- Inside a round oil tank, three of these brace the top of the core-and-coil rack, which stands on the floor.
- Datum: the tank's axis and lower edge. The wall's bore has a radius of 272.5 mm.
- The rack's top plate has its underside at 870 mm. An M10 bolt comes down through it at a radius of 250 mm.
- Shims 4 mm thick go between the plate and this part, to take up differences in height.
- The bolt is tightened from above; nobody can hold a nut below.
- Load: the rack weighs 2200 N. At 1 g sideways, about half of that acts at the top, and one bracket may have to take it all.
- The rack is earthed through this joint.
- Room: the rack is lowered past at a radius of 231 mm.
- Hot transformer oil all round.
- 3,000 a year.

The bolt needs a level seat near the wall, so an angle bent from one strip is enough. Its top face is at 866 mm, which leaves the 4 mm for shims. Tightening the bolt then neither bends the bracket nor lifts the rack off the floor.

The level leg ends at a radius of 238 mm, 7 mm clear of the passing rack. That is 12 mm inside the bolt's line, enough to back an M10 weld nut on the underside. The 12.5 mm hole takes the nut's pilot, and the nut holds itself while the bolt is turned from above.

The other leg runs down to 50 mm below the seat. It is flat and 40 mm wide, so its two upright edges touch the round wall and are welded there.

With 1100 N at most, 5 mm mild steel is ample. The part is laser-cut, bent and drilled, then coated with the tank. The seat is masked, so that bare metal earths the rack.

The part in OpenSCAD (millimetres):

```openscad
// Anchor bracket. Its origin is the middle of the bolt hole in the top face,
// 250 from the tank's axis and 866 above its lower edge; y points to the axis, z up.

$fn = 96;

TANK_R = 275;
WALL = 2.5;
BORE_R = TANK_R - WALL;
SECTION_W = 40;
ANCHOR_R = 250;
ANCHOR_T = 5;
LEG_END = -50;
FLANGE_END = 12;
BEND_R = 1.5 * ANCHOR_T;  // middle radius, one thickness inside
WELD_NUT_HOLE = 12.5;     // M10
eps = 0.01;

y = ANCHOR_R - sqrt(pow(BORE_R, 2) - pow(SECTION_W / 2, 2)) + ANCHOR_T / 2;

function arc(centre, r, from, to, steps = $fn / 4) =
    [for (i = [0 : steps])
        let (a = from + (to - from) * i / steps)
        centre + r * [cos(a), sin(a)]];

// The section of the bent sheet: a flange on top and a leg down
module strip() {
    centre = [y + BEND_R, -ANCHOR_T / 2 - BEND_R];
    polygon(concat(
        [[FLANGE_END, 0]],
        arc(centre, BEND_R + ANCHOR_T / 2, 90, 180),
        [[y - ANCHOR_T / 2, LEG_END], [y + ANCHOR_T / 2, LEG_END]],
        arc(centre, BEND_R - ANCHOR_T / 2, 180, 90),
        [[FLANGE_END, -ANCHOR_T]]
    ));
}

module bracket() {
    difference() {
        rotate([90, 0, 90])
            linear_extrude(SECTION_W, center = true)
                strip();
        translate([0, 0, -ANCHOR_T - eps])
            cylinder(d = WELD_NUT_HOLE, h = ANCHOR_T + 2 * eps);
    }
}

bracket();
```
